A kart's floor needs supports between its two side rails, which are parallel 25 mm tubes with their axes 480 mm apart. The same part serves in three places, 6,000 a year in all. Measured from the kart's middle, M6 bolts hold the floor plate and the pedals down at 140 mm each side, and at the front place also at 78 mm each side. At the rear place two seat strips, 32 mm wide, rest 95 mm each side; at the middle place a 25 mm steering post stands at the centre. The floor plate must lie flat on these supports, with its underside level with the rails' tops. A rider of 90 kg may stand with full weight, 890 N, over any one of them. Stones and wet mud strike them from below.

Making the support from the rails' own 25 mm size puts all the tops level, so the floor plate lies flat without packers. The material is S355 tube with a 2 mm wall, sawn, notched at both ends to fit round the rails, drilled, welded in and powder coated.

Each end stops 3 mm short of the rail's axis before it is notched. That leaves blunt ears instead of knife edges. Their tips are still only 12.5 - √(12.5² - 3²) = 0.4 mm thick and would burn away under a direct arc, so the welder keeps the arc on the rail and lets the bead take them in.

All four 6.6 mm holes go into every tube, though only the front one uses the inner pair. One part number then fits all three places. The holes set the strength: 890 N standing over an inner hole gives 890 × 149.5 × 305.5 / 455 = 89 N m. With both walls pierced, the section is about 490 mm³, so the stress is 182 MPa, about half of yield.

The model, in OpenSCAD:

```openscad
// Floor tube. Z runs along it from its end at the rider's left, so the kart's middle is at z = 237; Y, along the holes, is upright in the kart.

$fn = 96;

SIDES = [1, -1];  // the rider's left, the rider's right
HOLE = 6.6;
TUBE = 25;
WALL = 2;
RAIL_X = 240;
PEDAL_X = 140;
NOSE_BOLT_X = 78;
SHORT = 3;  // the ends are drawn back from the axes that they meet, so that a notch keeps blunt ears

middle = RAIL_X - SHORT;

module tube() {
    linear_extrude(2 * middle)
        difference() {
            circle(d = TUBE);
            circle(d = TUBE - 2 * WALL);
        }
}

module notches() {
    for (side = SIDES)
        translate([0, 0, middle - side * RAIL_X])
            rotate([0, 90, 0])
                cylinder(d = TUBE, h = 60, center = true);
}

module holes() {
    for (side = SIDES, x = [NOSE_BOLT_X, PEDAL_X])
        translate([0, 0, middle - side * x])
            rotate([90, 0, 0])
                cylinder(d = HOLE, h = TUBE + 2, center = true);
}

difference() {
    tube();
    notches();
    holes();
}
```
